Design the housing of a 4 inch lug butterfly valve for water at 13.8 bar, used outdoors. Sizes in mm from the bore's centre, pipe along y, stem up z.

- Pipe flanges meet it 52 apart. Each has eight 5/8-11 bolts on a 190.5 circle, straddling the stem. Either may be removed under pressure.
- A seat ring, 133.1 across and 44 wide, is pressed in from the front and sits centred. Its rubber lips are 134 across in front and 128.6 behind. It can push backward with 15 kN. When the front flange is off, the stem, which passes through the ring, keeps it from coming out forward.
- The 17.95 stem ends at z = -86.5 and runs in three 18 x 20 x 20 bushes. Above them go an 18 x 2.5 O-ring, a 25 x 1 washer and a circlip.
- An ISO 5211 F07 operator sits at z = 177.
- A 24 square label is riveted on at z = 138.

We need 6,000 a year.

Lugs that are tapped and pulled from both sides want a tough iron, so this is ductile iron, sand cast with the parting at y = 0 and 1.5° draft each way. Lugs, ring and neck run into each other through fillets and webs.

The seat bore is 133 mm and stops at y = 22. That leaves a shoulder 4 mm thick and 129 mm inside, which takes the 15 kN and still lets the rear lip through. The lugs are 46 mm long and threaded right through, so each flange's bolts get 23 mm.

One 20 mm bore, drilled from above, holds all three bushes in line. It ends blind at z = -87, so the bottom can't leak. At the top a 22 x 4.5 mm counterbore takes the O-ring, and a 28 mm room above it takes washer and circlip. A 6 mm slot drains that room to the back. The neck's flat front carries the label.

The model, in CadQuery:

```python
"""Body."""

import math
import cadquery as cq

DRAFT = 1.5
FACE_TO_FACE = 52  # API 609 category A, NPS 4
RING_D, FACE_D, SEAT_BORE, BORE_LEAD = 154, 151, 133, 1
STOP_BORE = 129  # a shoulder at the back: the seat cartridge is pressed home against it
LUGS, BOLT_CIRCLE = 8, 190.5  # ASME B16.5 Class 150, NPS 4
LUG_THREAD = 15.875
LUG_SINK = 18
LUG_R, LUG_WIDTH, LUG_FLANK, LUG_ROOT, CAST_EDGE = 18, 46, 8, 7, 2
NECK_FLAT, NECK_WIDE, NECK_DEEP, NECK_BLEND = 28, 35, 32, 3
WEB_REACH, BOTTOM, TOP = 100, 114, 177
FLANGE_D, FLANGE_T, COLLAR_D = 90, 14, 48
F07_CIRCLE, F07_HOLE, F07_RECESS, F07_DEPTH = 70, 10, 55, 4  # ISO 5211 F07
CLIP_ROOM, CLIP_FLOOR, DRAIN = 28, TOP - 7, 6  # room for circlip and gland washer, drained to the back
GLAND_D = 22
GLAND = 4.5
GLAND_LEAD = 1.2
BUSH_D = 20
BORE_END = 87  # the lower stem bore is blind, and its end stops the bush
BACKING_WIDTH = 44
LEAD_ANGLE = 30
TAG_Z = 138
RIVET_OFF = 8.5
RIVET_D = 2
RIVET_DEPTH = 4.5
RIVET_PLACES = [(-RIVET_OFF, -RIVET_OFF), (RIVET_OFF, RIVET_OFF)]


def tan(degrees):
    return math.tan(math.radians(degrees))


def polar(r, degrees, centre=(0, 0)):
    a = math.radians(degrees)
    return centre[0] + r * math.cos(a), centre[1] + r * math.sin(a)


def drilled(d, depth):
    """A blind hole down from z = 0, with the point of a 118 degree drill."""
    return (
        cq.Workplane("XZ")
        .polyline([(0, 0), (0, -depth - d / 2 / tan(59)), (d / 2, -depth), (d / 2, 0)])
        .close()
        .revolve(360, (0, 0, 0), (0, 1, 0))
    )


def star(plane, inset):
    """The outline of the ring and its lugs, drawn in by inset."""
    ring, nose, root = RING_D / 2 - inset, LUG_R - inset, LUG_ROOT + inset
    flank = 90 - LUG_FLANK  # direction square to the flank, from the lug's axis
    root_r = RING_D / 2 + LUG_ROOT
    reach = BOLT_CIRCLE / 2 * math.sin(math.radians(LUG_FLANK)) + LUG_R + LUG_ROOT
    root_angle = flank - math.degrees(math.acos(reach / root_r))
    middle = (flank + root_angle) / 2
    pitch = 360 / LUGS

    outline = plane.moveTo(*polar(ring, pitch / 2 - root_angle))
    for i in range(LUGS):
        a = (i + 0.5) * pitch
        lug = polar(BOLT_CIRCLE / 2, a)
        before, after = polar(root_r, a - root_angle), polar(root_r, a + root_angle)
        outline = (
            outline.threePointArc(polar(root, a - middle + 180, before), polar(root, a - flank + 180, before))
            .lineTo(*polar(nose, a - flank, lug))
            .threePointArc(polar(nose, a, lug), polar(nose, a + flank, lug))
            .lineTo(*polar(root, a + flank + 180, after))
            .threePointArc(polar(root, a + middle + 180, after), polar(ring, a + root_angle))
            .threePointArc(polar(ring, a + pitch / 2), polar(ring, a + pitch - root_angle))
        )
    return outline.close()


def body_casting():
    """Ring, lugs, neck and bottom boss, drafted from the parting at y = 0."""
    x, y = NECK_FLAT / 2, NECK_DEEP / 2
    neck = (
        cq.Workplane("XY", origin=(0, 0, -BOTTOM))
        .moveTo(x, -y)
        .threePointArc((NECK_WIDE / 2, 0), (x, y))
        .lineTo(-x, y)
        .threePointArc((-NECK_WIDE / 2, 0), (-x, -y))
        .close()
        .extrude(BOTTOM + TOP - FLANGE_T)
        .edges("|Z")
        .fillet(CAST_EDGE)
    )
    # draft on the boss's end
    side = -BOTTOM + NECK_DEEP * tan(DRAFT)
    neck = neck.intersect(
        cq.Workplane("YZ")
        .polyline([(0, -BOTTOM), (NECK_DEEP, side), (NECK_DEEP, TOP), (-NECK_DEEP, TOP), (-NECK_DEEP, side)])
        .close()
        .extrude(NECK_WIDE, both=True)
    )
    # left by facing the bolt seats
    neck = neck.union(
        cq.Workplane("XY", origin=(0, 0, TOP - FLANGE_T)).circle(COLLAR_D / 2).extrude(-CAST_EDGE)
    )
    underside = neck.faces("|Z").faces("<Z").val()
    neck = neck.newObject(underside.innerWires()[0].Edges()).fillet(NECK_BLEND)

    parting = star(cq.Workplane("XZ"), 0)
    casting = (
        star(parting.workplane(offset=LUG_WIDTH / 2), LUG_WIDTH / 2 * tan(DRAFT))
        .loft(ruled=True)
        .faces("<Y")
        .edges()
        .fillet(CAST_EDGE)
    )
    # webs from the neck and the boss to their lugs
    casting = casting.union(
        cq.Workplane("XZ")
        .rect(BOLT_CIRCLE * math.sin(math.pi / LUGS), 2 * WEB_REACH)
        .extrude(NECK_DEEP / 2, taper=DRAFT)
    )
    casting = (
        casting.faces("|Y")
        .filter(lambda f: abs(f.Center().y + NECK_DEEP / 2) < 0.01)
        .edges()
        .filter(lambda e: abs(e.Center().z) < WEB_REACH - 1)
        .fillet(NECK_BLEND)
    )
    # raised face
    casting = casting.union(
        cq.Workplane("XZ")
        .circle(FACE_D / 2 + FACE_TO_FACE / 2 * tan(DRAFT))
        .extrude(FACE_TO_FACE / 2, taper=DRAFT)
    )
    return casting.mirror("XZ", union=True).union(neck)


body = body_casting().union(
    cq.Workplane("XY", origin=(0, 0, TOP)).circle(FLANGE_D / 2).extrude(-FLANGE_T)
)
top = cq.Workplane("XY", origin=(0, 0, TOP))
body = body.cut(top.circle(F07_RECESS / 2).extrude(-F07_DEPTH))
body = (
    body.copyWorkplane(cq.Workplane("XY", origin=(0, 0, TOP)))
    .polarArray(F07_CIRCLE / 2, 45, 360, 4)
    .hole(F07_HOLE, FLANGE_T)
)

clip_floor = cq.Workplane("XY", origin=(0, 0, CLIP_FLOOR))
body = body.cut(clip_floor.circle(CLIP_ROOM / 2).extrude(FLANGE_T))
body = body.cut(
    cq.Workplane("XY", origin=(0, 0, CLIP_FLOOR)).box(DRAIN, FLANGE_D, FLANGE_T, centered=(True, False, False))
)

body = (
    body.copyWorkplane(cq.Workplane("XZ", origin=(0, -FACE_TO_FACE / 2, 0)))
    .pushPoints([(0, 0)])
    .cskHole(SEAT_BORE, SEAT_BORE + 2 * BORE_LEAD, 90, (FACE_TO_FACE + BACKING_WIDTH) / 2)
)
body = (
    body.copyWorkplane(cq.Workplane("ZX", origin=(0, FACE_TO_FACE / 2, 0)))
    .pushPoints([(0, 0)])
    .cskHole(STOP_BORE, STOP_BORE + BORE_LEAD, 90)
)
for face, y in (("XZ", -LUG_WIDTH / 2), ("ZX", LUG_WIDTH / 2)):
    body = (
        body.copyWorkplane(cq.Workplane(face, origin=(0, y, 0)))
        .polarArray(BOLT_CIRCLE / 2, 180 / LUGS, 360, LUGS)
        .cskHole(LUG_THREAD, LUG_SINK, 90, LUG_WIDTH)
    )

body = (
    body.copyWorkplane(cq.Workplane("XY", origin=(0, 0, CLIP_FLOOR)))
    .pushPoints([(0, 0)])
    .cskHole(GLAND_D, GLAND_D + 2 * GLAND_LEAD * tan(LEAD_ANGLE), 2 * LEAD_ANGLE, GLAND)
)
body = body.cut(drilled(BUSH_D, CLIP_FLOOR + BORE_END).translate((0, 0, CLIP_FLOOR)))

rivet_hole = drilled(RIVET_D, RIVET_DEPTH).val()
body = body.cut(
    cq.Workplane("XZ", origin=(0, -NECK_DEEP / 2, TAG_Z))
    .pushPoints(RIVET_PLACES)
    .eachpoint(lambda loc: rivet_hole.moved(loc), useLocalCoordinates=True)
)

result = body
```
